On a spraying drone, a hose and a servo lead follow a sloping boom up to the nozzles. Clips along the boom hold both in line.

Measured from the boom's axis:
- Boom: 12 mm aluminium tube, 1 mm wall, drilled only for a pin at its lower end.
- Hose: braided silicone, 10 mm outside, 6 mm bore, its centre 15.5 mm straight below.
- Servo lead: in a rubber grommet made for a 4.5 mm hole in a 6 mm panel, centred 9 mm below and 5.5 mm to one side.
- The tilting nozzles tug at the hose. It must not creep under 10 N, and must not be pinched shut.
- The clip's place is set at assembly. The hose is threaded through before its ends are fitted.
- Outdoors, wet. 20 a year.

One flat profile does all three jobs, so the clip is milled from 6061 plate, 6 mm thick to suit the grommet.

The boom's bore is reamed to 12.1 mm and slit on top, where an M3 screw across two ears closes it. The slit points away from the hose, so tightening the clip doesn't change the grip on the hose. On a plain ear, the screw's 5.5 mm head overlaps the rounded corner at the ear's foot, which would hold it 0.2 mm off its seat. So the ear has a spot-face under the head, 0.2 mm deep. It is 6.5 mm across, because 6 mm would leave feather edges on a 6 mm plate.

The hose's eye is closed and 9.5 mm across. It squeezes the 10 mm hose by half a millimetre, with the bore still open. Whether that stops creep is not sure: silicone of 3 MPa then presses on the eye with about 16 N, and holds 10 N only at a friction of 0.6 or more, which a wet hose may not reach. Before the clips are made, pull a wet hose with 10 N in a 9.5 mm hole in 6 mm plate. If it creeps, try 9 mm, which doubles the squeeze and leaves a bore of about 4 mm, and make the eye to suit. A separate hose clamp should then not be needed.

The lead's 4.5 mm eye fits between boom and hose. That leaves 1.5 mm of metal towards the hose's eye and 1.25 mm to the outside. These thin places carry only a lead. Below the hose the clip narrows to save weight.

The model, in OpenSCAD:

```openscad
// Hose clip. Grips the boom; its eyes grip the hose and the servo lead. The boom's axis is z, and y points up.

$fn = 96;

THREAD = 3;  // M3 pinch screw
CLEAR = 3.2;  // close clearance hole
SLIT = 1;
CLAMP_CORNER = 2.2;
SLIDE_FIT = 0.1;  // a clamp's bore over its stock tube
HOSE_GRIP = 9.5;  // an eye that squeezes the 10 mm hose
TUBE_D = 12;
SWIVEL_W = 18;
CROSS_EAR = 11;
CROSS_PINCH = 10;
SPOT_D = 6.5;  // seats the pinch screw's 5.5 head clear of the rounded corner at the ear's foot
SPOT_DEPTH = 0.2;
CLIP_T = 6;
CLIP_EYE = 15.5;
CLIP_LEAD = [-5.5, -9];
GROMMET_D = 4.5;
eps = 0.01;


// The holes of an M3 pinch screw across a slit: clear in the near ear, tapped in the far one.
module pinch(width) {
    translate([-width / 2 - eps, 0, 0])
        rotate([0, 90, 0]) {
            cylinder(d = CLEAR, h = width / 2 + eps);
            cylinder(d = THREAD, h = width + 2 * eps);
        }
}

// The seat of the pinch screw's head, from its floor outward.
module head_spot() {
    translate([SPOT_DEPTH - CROSS_EAR / 2, 0, 0])
        rotate([0, -90, 0])
            cylinder(d = SPOT_D, h = 1);
}

module through_hole(d) {
    cylinder(d = d, h = CLIP_T + 2 * eps, center = true);
}

// The ring round the boom and its ears.
module ring_with_ears() {
    circle(d = SWIVEL_W);
    translate([-CROSS_EAR / 2, 0])
        square([CROSS_EAR, CROSS_PINCH + 4.5]);
}

module hose_clip_outline() {
    // inner corners
    offset(r = -CLAMP_CORNER) offset(delta = CLAMP_CORNER)
        // outer corners
        offset(r = CLAMP_CORNER) offset(delta = -CLAMP_CORNER)
            union() {
                ring_with_ears();
                polygon([
                    [4.5, -CLIP_EYE - 7.5],
                    [SWIVEL_W / 2, -CLIP_EYE],
                    [SWIVEL_W / 2, 0],
                    [-SWIVEL_W / 2, 0],
                    [-SWIVEL_W / 2, -CLIP_EYE],
                    [-4.5, -CLIP_EYE - 7.5]
                ]);
            }
}


difference() {
    linear_extrude(CLIP_T, center = true)
        hose_clip_outline();

    through_hole(TUBE_D + SLIDE_FIT);

    translate([0, CROSS_PINCH, 0]) {
        pinch(CROSS_EAR);
        head_spot();
    }

    translate([0, -CLIP_EYE, 0])
        through_hole(HOSE_GRIP);
    translate(concat(CLIP_LEAD, 0))
        through_hole(GROMMET_D);

    translate([-SLIT / 2, 0, -CLIP_T])
        cube([SLIT, 2 * TUBE_D, 2 * CLIP_T]);
}
```
